A motor brake is mounted below a plate with a belt pulley between them. Three of these parts hold it at its distance. All heights are measured down from the plate.

- Pulley reaches to 12.7 mm
- The shaft's brake hub has its full section from 13.2 to 21.2 mm; the brake's disc, which must lie wholly on it, runs 1.5 to 6 mm beyond the brake's mounting face
- M4 screws on Ø59 mm pass through; the belt's back runs 6.6 mm from the nearest screw axis
- Clamping force up to 4 kN a screw
- Other pins centre the brake
- Three per robot, 6,000 a year

The length follows from two limits. The brake must clear the pulley at 12.7 mm, and its disc must stay on the hub, which allows 15.2 mm at most. At 14 mm the brake clears the pulley by 1.3 mm and the disc runs from 15.5 to 20 mm, well on the hub.

A plain tube is enough, as pins do the centring. The bore is 4.5 mm for the M4 screw. The outside is 8 mm, which leaves the belt 2.6 mm.

With edges broken by 0.3 mm the end face is 27 mm², so 4 kN press it with about 148 MPa. Free-cutting steel takes that. The tubes are turned from bar, so all three come out equally long, and zinc plated.

CAD program (FreeCAD, mm):

```python
"""Brake spacer. z rises from the brake's mounting face at 0 to the plate at 14."""

import FreeCAD as App
import Part
from FreeCAD import Vector

CLEAR = {3: 3.4, 4: 4.5, 5: 5.5, 6: 6.6, 8: 9}
SPACER_D = 8
SPACER_L = 14


def rim(d, z0, z1, c):
    """An outside diameter from z0 to z1 with both edges broken."""
    body = Part.makeCylinder(d / 2, z1 - z0, Vector(0, 0, z0))
    rims = [e for e in body.Edges if isinstance(e.Curve, Part.Circle)]
    return body.makeChamfer(c, rims)


bore = Part.makeCylinder(CLEAR[4] / 2, SPACER_L + 2, Vector(0, 0, -1))

result = rim(SPACER_D, 0, SPACER_L, 0.3).cut(bore)
Part.show(result)
```
